- Second finger lever of a drone's gripper, driven by the first through teeth.
- Datum: its pivot; x away from the other finger, z up, y = 0 in its middle plane.
- Driving gear: pivot at x = -30, module 1.5, 20 teeth to the full circle, 20° involute, teeth thinned by 0.2 mm for backlash, y = -3.5 to 6.5. With both fingers hanging straight down (0°), one of its teeth points at this pivot.
- Swing: 12° inward to 23° outward.
- Bearing bush: 5.08 mm outside, 7 mm long. Fixed bosses of 9 mm diameter end at y = ±3.8; walls stand at y = 9 and -4. A side wall with its inner face at x = 13, from z = -1 upward, stops the lever at about 30° outward.
- Jaw: slips over from below with cheeks 7.2 mm apart, M3 screws at (x, z) = (4.8, -17) and (2.8, -36.5), closed below z = -41.3.
- Torque: 0.25 N m in use, 2 N m if the servo's limit fails.
- 50 a year.

At 2 N m the teeth carry 2 / 0.015 = 133 N. Over the full 10 mm width that is 133 / (10 × 1.5 × 0.32) = 28 MPa, which PA12 stands, so the gear can be part of the lever.

The plate is 7 mm thick to suit bush and jaw. Only the toothed rim stands 3 mm further out, to y = 6.5. That raised rim begins 9.5 mm from the pivot, so it swings clear of the 9 mm boss. A swing of 35° is about two teeth of 18°; I give it five, so that teeth stay in mesh at both ends. A backlash of 0.4 mm allows for printing.

The hub is 22 mm across and runs down into a shank that ends at z = -41, with two 3.4 mm screw holes.

It is printed flat in powder, the teeth lying in the layers. The bush's seat is reamed to 5 mm for a press fit.

CAD program (build123d, mm):

```python
"""Follower lever."""

import math
from build123d import *

M3_PRINTED = 3.4
LEAD_IN = 0.5
MODULE, TEETH, SECTOR, BACKLASH = 1.5, 20, 5, 0.4
RIM_BORE, RIM_H = 19, 3  # the teeth stand out toward the servo, wide enough for its stall
LEVER_T = 7
LEVER_HUB = 22
SHANK_END = -41
JAW_TOP = -12
FACET, FACET_ANGLE = 10, 12  # two pads on each jaw make a shallow V, whose lower side reaches under the load
PAD_X, FACET_RISE = -FACET * math.sin(math.radians(FACET_ANGLE)), FACET * math.cos(math.radians(FACET_ANGLE))
PAD_Z = SHANK_END - FACET_RISE
FINGER_BACK = [(10.8, JAW_TOP), (9, -36), (2.8, -55), (PAD_X, PAD_Z - FACET_RISE)]
FINGER_FACE = [(PAD_X, SHANK_END), (-2.5, -37), (0.3, -28), (-3, -19), (-3, JAW_TOP)]
JAW_SCREWS = [(4.8, -17), (2.8, -36.5)]
BUSH_D = 5
CUT = Mode.SUBTRACT
TO_Y = Rot(-90, 0, 0)
TO_FRONT = Rot(90, 0, 0)  # turns +z to -y, and +y up


def polar(radius, degrees):
    return radius * math.cos(math.radians(degrees)), radius * math.sin(math.radians(degrees))


def outline(points, plane=Plane.XZ):
    with BuildSketch(plane) as sketch:
        with BuildLine():
            Polyline(*points, close=True)
        make_face()
    return sketch.sketch


def seat(place, d, depth, through=False):
    """Cuts a bore with a lead-in, down from a place on the piece's face."""
    r = d / 2
    far = [(r, LEAD_IN - depth), (r + LEAD_IN, -depth)] if through else [(r, -depth)]
    plane = Plane(place)
    section = outline([(0, 0), (r + LEAD_IN, 0), (r, -LEAD_IN), *far, (0, -depth)], Plane(place * TO_FRONT))
    revolve(section, Axis(plane.origin, plane.z_dir), mode=CUT)


def sector_sketch(first):
    """Involute teeth from the angle first; the pivot is the origin, +x outward."""
    pitch_r, step = MODULE * TEETH / 2, 360 / TEETH
    base_r, root_r, tip_r = pitch_r * math.cos(math.radians(20)), pitch_r - 1.25 * MODULE, pitch_r + MODULE
    involute = lambda r: math.degrees(math.tan(math.acos(base_r / r)) - math.acos(base_r / r))
    half = lambda r: step / 4 - math.degrees(BACKLASH / 4 / pitch_r) + involute(pitch_r) - involute(r)
    flank = [(r, half(r)) for r in (base_r, (base_r + pitch_r) / 2, pitch_r, (pitch_r + tip_r) / 2, tip_r)]
    start, end = first - step / 2, first + (SECTOR - 0.5) * step
    with BuildSketch() as sector:
        with BuildLine():
            Polyline(polar(root_r, end), (0, 0), polar(root_r, start))
            at = start
            for middle in (first + k * step for k in range(SECTOR)):
                RadiusArc(polar(root_r, at), polar(root_r, middle - flank[0][1]), -root_r)
                for side in (-1, 1):
                    Line(polar(root_r, middle + side * flank[0][1]), polar(base_r, middle + side * flank[0][1]))
                    Spline(*[polar(r, middle + side * angle) for r, angle in flank])
                Line(polar(tip_r, middle - flank[-1][1]), polar(tip_r, middle + flank[-1][1]))
                at = middle + flank[0][1]
            RadiusArc(polar(root_r, at), polar(root_r, end), -root_r)
        make_face()
        Circle(RIM_BORE / 2, mode=CUT)
    return TO_FRONT * sector.sketch


def lever_blank(first, side):
    """Hub, shank and teeth; side is the way along y that the teeth stand out."""
    with BuildPart() as lever:
        with BuildSketch(Plane.XZ):
            Circle(LEVER_HUB / 2)
            add(outline([(-6, -6), *reversed(FINGER_FACE), (7, SHANK_END), *reversed(FINGER_BACK[:2]), (LEVER_HUB / 2 - 0.2, 0)], Plane.XY))
            with Locations(*JAW_SCREWS):
                Circle(M3_PRINTED / 2, mode=CUT)
        extrude(amount=LEVER_T / 2, both=True)
        extrude(Pos(0, -side * LEVER_T / 2) * sector_sketch(first), amount=LEVER_T + RIM_H, dir=(0, side, 0))
    return lever.part


with BuildPart() as lever:
    add(lever_blank(135, 1))
    seat(Pos(0, LEVER_T / 2) * TO_Y, BUSH_D, LEVER_T, through=True)

result = lever.part
```
